- Job: carries one corner of an electronics tray inside the closed steel body of a field robot.
- Wall: upright, 3 mm mild steel, painted together with everything that is fixed to it for good.
- Tray: its flat underside rests on this part. An M6 x 12 screw comes down through a 1.6 mm washer and the 3 mm tray. Its axis is 20 mm from the wall.
- Access: from above only. Nobody can hold a nut under the tray.
- Load: the tray and its units weigh about 3 kg. Allow 200 N on one corner, for a fitter who leans on it.
- Surroundings: dry, shaken by driving over soil.
- Quantity: 120 a year, four in each robot.

The screw can only be reached from above, so the thread has to be in the part itself. That sets the thickness. In 6 mm plate an M6 thread has six full turns, and the screw, with 7.4 mm left below the tray, uses them all.

The rest is a flat tongue, laser-cut from S235 and tapped, which welds straight to the mild steel wall and is painted with it, its thread masked. It is 24 mm wide and reaches 29 mm from the wall, so 9 mm of plate lies beyond the screw's axis. The two free corners are rounded by 4 mm, and the edge at the wall stays square for the weld.

With 200 N at 20 mm from the wall, the 24 x 6 mm root sees 4,000 / 144 = 28 MPa. No gusset or bend is needed.

The model, in CadQuery:

```python
"""Tray tab."""

import cadquery as cq

BULKHEAD_Y = 219
TRAY_BOLT_Y = 199
TAB_T = 6


def make_tray_tab():
    """About its screw; the tray rests on four of them."""
    back = BULKHEAD_Y - TRAY_BOLT_Y
    tab = (
        cq.Workplane("XY")
        .center(0, (back - 9) / 2)
        .rect(24, back + 9)
        .extrude(-TAB_T)
        .edges("|Z and <Y")
        .fillet(4)
    )
    hole = cq.Workplane("XY").circle(6 / 2).extrude(-TAB_T)
    return tab.cut(hole)


result = make_tray_tab()
```
